A bedside-style cabinet rides on a hospital cart. Its two outer side panels give it its look and come off for cleaning; that makes 40 a year.

- Each covers a flat inner wall, 458 deep and 722 high, with a notch of 408 by 22 in its foot.
- The outer face may lie at most 30 from that wall.
- A folding towel rail must vanish into the panel's top edge. It is 390 long, 12 wide and 20 high, and turns on an M6 bolt, 6 from its end, that leans outward by 3° from upright. The bolt stands 40 from the wall's door-side edge and, at the rail's foot, 16 from the wall.
- The rail's load goes into a block behind the panel, which needs a hollow there.
- Screws come from inside, so none may show.
- Light, easy to wipe, no sharp edges.

A large, light, hollow panel in 40 pieces a year suits vacuum forming. One tool then serves for years, if both sides can share it. ABS sheet of 2.5 mm forms well and wipes clean.

The panel is a shallow tray, 26.5 deep, open toward the inner wall, with a wall of about 2.1 after forming. The hollow takes the rail's block and glued bosses for the hidden screws. The upright edges slope in by 9 mm, which frees the panel from the tool and softens its corners.

Along the top runs a rebate, 408 long, 23 high and 19 deep. Its floor has the tool's draft of 3°, and the bolt stands square to it. The rail therefore lies 4.4 mm behind the face at its foot and 3.4 at its top, with 8.5 mm at each end.

The bolt's hole, 6.2 mm, is drilled at both ends of the rebate. The same panel therefore fits left and right, and a plug closes the spare hole. The face has a field of 316 by 600, sunk 1.5 mm.

CAD program (CadQuery, mm):

```python
"""Cabinet side. The origin is on the inner wall, in the middle of the panel's depth and height; x runs along the depth, y upward and z outward. The door is toward -x on the right panel, toward +x on the left."""

import math
import cadquery as cq

SIDES = (1, -1)  # right, left
TRIM = 0.1  # left for the trimming of a formed edge
FREE_FACE = 0.3  # left over the side of a formed wall that doesn't lie on the tool
PLAY = 0.3
DIAGONAL = 45
DRAFT = 3
PIVOT_D = 6.2
CABINET_W = 480
CABINET_D = 440
CABINET_Z = 340
CABINET_H = 760
TOP_Z, CAP_H, PANEL = CABINET_Z + CABINET_H, 38, 2.5
CAP_Z = TOP_Z - CAP_H
INSIDE_X, STILE_BEVEL, SIDE_WALL = 211, 9, 2.1
FIELD_W, FIELD_H, FIELD_DEPTH = 316, 600, 1.5  # the sunk field in each side
SIDE_T, SIDE_H = CABINET_W / 2 - INSIDE_X - PANEL, CAP_Z - CABINET_Z
FOOT_W, FOOT_H = 16, 22
TOWEL_Y = 31
REBATE_Y = 16
REBATE_H = 23
REBATE_DEPTH = 19
TOWEL_SUNK = 10.5


def pad(x, y, width, length, z0, z1, radius, draft):
    """A rounded block that narrows from z0 to z1."""
    lean = abs(z1 - z0) * math.tan(math.radians(draft))
    sections = [
        cq.Sketch()
        .rect(width - 2 * less, length - 2 * less)
        .vertices()
        .fillet(radius - less)
        .moved(cq.Location((x, y, z)))
        for z, less in ((z0, 0), (z1, lean))
    ]
    return cq.Workplane("XY").placeSketch(*sections).loft(ruled=True)


SLOPE = math.tan(math.radians(DRAFT))


def side_plan(z, depth):
    """The outline of a side at height z, with the gap between its feet."""
    bevel = STILE_BEVEL / SIDE_T
    less = z * SLOPE + depth + PLAY
    edge = CABINET_D / 2 + STILE_BEVEL - z * bevel - depth * math.hypot(1, bevel)
    top = SIDE_H / 2 - less
    foot = CABINET_D / 2 - (FOOT_W - less)
    gap = -SIDE_H / 2 + FOOT_H + less
    return (
        cq.Sketch()
        .polygon(
            [
                (-edge, -top),
                (-foot, -top),
                (-foot, gap),
                (foot, gap),
                (foot, -top),
                (edge, -top),
                (edge, top),
                (-edge, top),
                (-edge, -top),
            ]
        )
        .vertices(">>Y[-2]")
        .fillet(6 + less)
        .reset()
        .vertices(">Y or <Y")
        .fillet(6 - less)
        .reset()
        .moved(cq.Location((0, 0, z)))
    )


def side_form(depth, below=0.0):
    """The solid under a side's outer face, which looks along z; below lengthens it for the forming tool."""
    rebate = (
        pad(0, SIDE_H / 2, CABINET_D - 2 * (REBATE_Y - depth), 2 * (REBATE_H + depth), SIDE_T, SIDE_T - REBATE_DEPTH - depth, 5 + depth, DRAFT)
        .faces("<Z")
        .edges()
        .fillet(3.5 + depth)
    )
    field = pad(0, 0, FIELD_W + depth, FIELD_H + depth, SIDE_T - depth, SIDE_T - depth - FIELD_DEPTH, 20, DIAGONAL)
    # the rebate's rim is one smooth loop, so a single edge rounds all of it
    rim = cq.selectors.NearestToPointSelector((0, SIDE_H / 2 - REBATE_H - depth, SIDE_T - depth))
    return (
        cq.Workplane("XY")
        .placeSketch(side_plan(-below, depth), side_plan(SIDE_T - depth, depth))
        .loft(ruled=True)
        .faces(">Z")
        .edges()
        .fillet(4 - depth)
        .cut(rebate)
        .edges(rim)
        .fillet(3 - depth)
        .cut(field)
    )


def towel_seat(end):
    """Where a towel rail's bolt passes the rebate's floor, at either end of a side."""
    return cq.Plane(
        origin=(end * (CABINET_D / 2 - TOWEL_Y), SIDE_H / 2 - REBATE_H + TOWEL_SUNK * SLOPE + FREE_FACE, SIDE_T - TOWEL_SUNK),
        xDir=(1, 0, 0),
        normal=(0, math.cos(math.radians(DRAFT)), math.sin(math.radians(DRAFT))),
    )


side = side_form(0, -TRIM).cut(side_form(SIDE_WALL, 4))
for end in SIDES:
    side = side.cut(
        cq.Workplane(towel_seat(end))
        .workplane(offset=-SIDE_WALL - 1)
        .circle(PIVOT_D / 2)
        .extrude(SIDE_WALL + 2)
    )

result = side
```
